Where the thin tube of a telescopic pole enters the thick one, we need a sleeve that guides the thin tube, covers the sharp edge and stays on by itself.

Datum: the lower end of the outer tube. That tube is 25.4 mm outside. A rolled groove runs round it 10 mm above the end, 1 mm deep and 1.3 mm wide at its floor, with 45 degree flanks. The inner tube is 21 mm outside and slides 330 mm.

With the pole pushed in, a catch button standing 2.2 mm out of the inner tube has its upper edge 19 mm below the datum; do not cover it.

A crosswise load of 40 N at the grip presses the inner tube against this part with about 175 N. The pole's end stop is elsewhere, so nothing pulls the collar off but handling. Expect grit, water and gloves. 30,000 a year, and it must be cheap.

A plain moulded sleeve in PP can guide, cover and snap on without any screw.

Its lower lip reaches 8 mm below the tube's end, well short of the button. The lip's bore is 21.3 mm, which leaves 0.3 mm for sliding. At 175 N it bears 175 / (21 x 8), about 1 MPa.

Above the lip a 4 mm seat grips the outer tube, 0.1 mm tight at its start. Past that the bore widens with the draft, so the sleeve pushes on easily. A barb 0.5 mm high snaps into the rolled groove. It is kept that low, with sloped flanks, so that the collar strips off its core without a collapsing tool. It holds only the collar, which is all the brief asks.

The outside is about 29 mm across at mid-length and widens upward with the draft, as the bore does, leaving some 1.6 mm of wall over the tube. The collar is 55 mm long, with a rounded nose and rim.

The part in FreeCAD (millimetres):

```python
"""Collar. Its z runs up the pole from its own lower end, 8 mm below the lower end of the outer tube.
The names in _AT are places along the whole pole, counted from further down."""

import math
import FreeCAD as App
import Part
from FreeCAD import Vector

DRAFT = 0.6
SLOPE = math.tan(math.radians(DRAFT))
TIGHT = 0.1
OUTER_AT = 568
OUTER_D = 25.4
BEAD_H = 1
GROOVE_W = 1.3
BEAD_END = 10
SLEEVE_D, COLLAR_AT, COLLAR_L, COLLAR_BORE, COLLAR_NOSE_R, COLLAR_RIM_R = 29, 560, 55, 21.3, 2, 0.8
SEAT_L, BARB_H = 4, 0.5
BEAD_AT = OUTER_AT + BEAD_END


def turned(*corners):
    """A solid of revolution about z, from its corners (radius, z)."""
    points = [Vector(x, 0, z) for x, z in corners]
    face = Part.Face(Part.makePolygon(points + points[:1]))
    return face.revolve(Vector(0, 0, 0), Vector(0, 0, 1), 360)


def collar_core():
    """The lip guides the inner tube, a short seat grips the outer one, and a barb snaps into its bead."""
    r, lip, z = OUTER_D / 2, OUTER_AT - COLLAR_AT, BEAD_AT - COLLAR_AT
    crest, seat = GROOVE_W / 2 + BEAD_H - BARB_H, lip + SEAT_L
    root = crest + BARB_H + (z - seat) * SLOPE
    below, above, rim = [(r + (height - seat) * SLOPE, height) for height in (z - root, z + root, COLLAR_L)]
    return turned((0, 0), (COLLAR_BORE / 2, 0), (COLLAR_BORE / 2 + 0.15, lip), (r - TIGHT / 2, lip), (r, seat),
                  below, (r - BARB_H, z - crest), (r - BARB_H + 0.05, z + crest), above, rim, (0, COLLAR_L))


r, lean = SLEEVE_D / 2, COLLAR_L / 2 * SLOPE
collar = Part.makeCone(r - lean, r + lean, COLLAR_L)
collar = collar.makeFillet(COLLAR_NOSE_R, [e for e in collar.Edges if e.CenterOfMass.z < 0.01])
collar = collar.makeFillet(COLLAR_RIM_R, [e for e in collar.Edges if e.CenterOfMass.z > COLLAR_L - 0.01])
collar = collar.cut(collar_core())

result = collar
Part.show(result)
```
